Two timing gears keep the lobes of a Roots pump apart. One of them must turn freely on its shaft while the lobes are set with feeler gauges, and then be locked at that angle. This part joins that gear to the shaft.

- Datum: the outer face of a bearing's inner ring, 43 mm in diameter, which can take thrust. Distances run outward from it.
- The shaft is smooth, 27.98 mm in diameter, without a key.
- The gear's bore is a 1:10 cone, 39.4 mm wide at 6 mm and 36.05 mm at 39.5 mm. The gear may settle up to 0.5 mm from its place.
- An M25 × 1.5 nut pushes a washer, 42 mm outside, against the gear's end at 39.5 mm.
- It transmits 5 N m at 2,900 rpm, in PFPE oil at up to 80 °C.
- The gear must run true to the shaft.
- 800 are needed yearly.

Friction alone can hold any angle, so the sleeve is a wedge between shaft and gear. The nut drives the gear up the cone, while the sleeve's large end rests on the bearing ring.

Little pull is needed. 5 N m at the shaft's 14 mm radius is 357 N, which at a friction of 0.1 takes 3.6 kN of grip. A 1:10 cone makes that from 3.6 × (0.05 + 0.1) = 0.54 kN at the nut.

One slit, 1.5 mm wide, runs the whole length. Without it the closed ring, 4.3 to 6 mm thick, would resist the squeeze before it gripped the shaft.

The sleeve is 35 mm long and tapers from 40 to 36.5 mm. It ends 4.5 mm short of the gear's face, so the washer can only press on the gear, even when that sits 0.5 mm further in. The cones still share 29 mm.

I turn it from C45 and grind the bore. The cone is ground last, on a mandrel in that bore, so the two run true.

The model, in CadQuery:

```python
"""Taper sleeve."""

import cadquery as cq

HUB_BORE = 28
FIT = 0.02
TAPER_OD, TAPER_BORE, TAPER_LENGTH, TAPER, TAPER_SLIT = 40, HUB_BORE - FIT, 35, 0.1, 1.5


def taper_sleeve_section():
    r = TAPER_BORE / 2
    return [(r, 0), (TAPER_OD / 2, 0), ((TAPER_OD - TAPER * TAPER_LENGTH) / 2, TAPER_LENGTH), (r, TAPER_LENGTH)]


sleeve = (
    cq.Workplane("XZ")
    .polyline(taper_sleeve_section())
    .close()
    .revolve(360, (0, 0, 0), (0, 1, 0))
)
slit = cq.Workplane("XY").box(TAPER_OD, TAPER_SLIT, TAPER_LENGTH, centered=(False, True, False))
sleeve = sleeve.cut(slit)  # the slit lets it close on the shaft

result = sleeve
```
